Design the face and sides of the head for a 180 g hopping toy robot, to be sold flat in a kit and fitted by a child. It goes round the tops of two side plates, 47.5 mm over their outer faces, which reach 38.5 mm ahead of the foot pivot and up to 110.5 mm above it, and an M5 bolt enters each plate 22.5 mm ahead and 104.5 mm up. Two stick-on eyes of 13 mm diameter and 2.4 mm thickness go on the face; a jaw, 44 mm ahead of the pivot, rises to 91 mm at each hop and must pass free, and a centre post that ends 115 mm up should be hidden. The maker prints and cuts sheet goods, 50,000 sets a year.

The head carries nothing but two eyes, so it is 0.5 mm card: printed, die-cut and creased as a strip, and folded into a U by the child. It ships flat.

The inside width is 47.5 mm, a close fit over the plates. The face stands 40 mm ahead of the pivot. That is 1 mm clear of the plates' front edges, and with the eyes on it still stays behind the jaw. Both folds have a 1 mm inside radius. That alone doesn't save the print: uncreased card would stretch by 20% on the outside (0.25 / 1.25), and card tears at a few per cent. So the die has two creasing rules, which press a line about 1.5 mm wide across the strip, 44 mm from each end, with the bead on the inside of the fold. Folded, the bead is drawn 0.4 mm high, and it stays 0.3 mm clear of the plates' front edges.

The strip is 32 mm high. Its lower edge at 93 mm sits 2 mm above the jaw's highest point, and its upper edge at 125 mm hides the centre post by 10 mm. A 5.2 mm hole in each side takes the bolt that is there anyway, so the head needs no tabs or glue.

The part in build123d (millimetres):

```python
"""Head, folded. The face looks to -y. y counts from the foot pivot, but z from the head's lower edge, 93 mm above the pivot."""

from build123d import *

PLY = 3
CARD = 0.5
M5_HOLE = 5.2
GAP = 41.5
INNER = GAP / 2
OUTER = INNER + PLY
BROW_FRONT, BROW_BOTTOM = -38.5, 93
EAR_Y, EAR_Z = -22.5, 104.5
HEAD_H, HEAD_BACK, HEAD_BEND_R = 32, 4.5, 1
CREASE_BEAD = 0.4  # height of the bead that the crease leaves inside each fold
HEAD_FRONT = BROW_FRONT - HEAD_BEND_R - CARD


def rounded(corners):
    """A face from corners (u, v, radius)."""
    with BuildSketch() as face:
        Polygon(*[corner[:2] for corner in corners], align=None)
        for u, v, radius in corners:
            if radius:
                fillet(face.vertices().sort_by_distance((u, v, 0))[0], radius)
    return face.sketch


def both_sides(half):
    """Corners of the right half, and their mirror images."""
    return half + [(-u, v, radius) for u, v, radius in reversed(half)]


with BuildPart() as head:
    with BuildSketch():
        for x, front, radius, mode in ((OUTER + CARD, HEAD_FRONT, HEAD_BEND_R + CARD, Mode.ADD),
                                       (OUTER, HEAD_FRONT + CARD, HEAD_BEND_R, Mode.SUBTRACT)):
            add(rounded(both_sides([(x, front, radius), (x, HEAD_BACK, 0)])), mode=mode)
        diagonal = HEAD_BEND_R / 2**0.5  # in x and in y, from a bend's centre to the middle of its inside
        with Locations([(side * (OUTER - HEAD_BEND_R + diagonal), BROW_FRONT - diagonal) for side in (1, -1)]):
            Circle(CREASE_BEAD)
    extrude(amount=HEAD_H)
    with Locations((0, EAR_Y, EAR_Z - BROW_BOTTOM)):
        Cylinder(M5_HOLE / 2, 2 * GAP, rotation=(0, 90, 0), mode=Mode.SUBTRACT)

result = head.part
```
